Design the screw that sets the tightness of a locking pipe clamp. It runs in a 7/16-14 UNC thread, 12 mm long, in the tail of the frame. Measured forward from the frame's rear face, its tip must reach 14.5 mm when backed out and 30 mm further when run in.

A link with a round foot, 5.5 mm in radius and 5 mm thick, presses on the tip with 6 kN and rocks there. The setting must not creep under that load.

At the outer end the screw carries a lamp pin, permanently fixed and coaxial. The pin's foot is 17.6 mm across, with a 2 mm bevel at its edge and a spigot 8 mm across and 3 mm long. The user turns the screw by this end. A lamp puts 120 N across the pin, 109.5 mm behind the frame with the screw backed out. Expect rain and mud, and 10,000 a year.

Side load governs. 120 N at 109.5 mm is 13.1 N m on the thread's 8.9 mm core, or 190 MPa. Boron steel 23MnB4, hardened to class 10.9, yields at about 940 MPa, so the factor is nearly 5. Its low carbon also lets the pin be welded on, with preheat, before hardening.

The shank is 52 mm long: 14.5 mm to the first position, 30 mm of travel, and 7.5 mm still bare when run in. The lead angle is about 3.3°, well below the friction angle of zinc-plated steel, about 7° even at a low coefficient of 0.12, so the link's push cannot turn the screw. The tip is flat for the link's foot to rock on, with a 1 mm chamfer to start the thread.

The head is 19 mm across and 8 mm long, a little wider than the pin's foot. It takes about 27 mm of wire, nearly three diameters, so it is cold headed in two blows. A recess 8.1 mm across and 3.3 mm deep centres the spigot. The thread is rolled.

Wet, muddy fingers would slip on a smooth head, so its rim has a straight knurl of 1 mm pitch, rolled like the thread. The model leaves out both knurl and thread. Bare steel would rust in the frame's thread, so the screw is zinc plated after hardening.

The model, in CadQuery:

```python
"""Adjusting screw.

Z runs forward along the axis, from the front face of the head to the tip.
With the screw backed out, the frame's rear face is at Z = 37.5.
"""

import cadquery as cq

seat_play = 0.1
screw_d = 11.11
screw_l = 52
knob_d = 19
knob_l = 8
knob_r = 0.8
spigot_d = 8
spigot_l = 3
recess_r, recess_l = (spigot_d + seat_play) / 2, spigot_l + 0.3

r = screw_d / 2

knob = cq.Workplane("XY").circle(knob_d / 2).extrude(-knob_l).edges("%CIRCLE").fillet(knob_r)
shank = cq.Workplane("XY").circle(r).extrude(screw_l).faces(">Z").edges().chamfer(1)
recess = cq.Workplane("XY", origin=(0, 0, -knob_l)).circle(recess_r).extrude(recess_l)

# the root of the shank, where it meets the knob
root = cq.selectors.BoxSelector(
    (-r - 0.1, -r - 0.1, -0.1), (r + 0.1, r + 0.1, 0.1), boundingbox=True
)
screw = knob.union(shank).edges(root).fillet(0.5).cut(recess)

result = screw
```
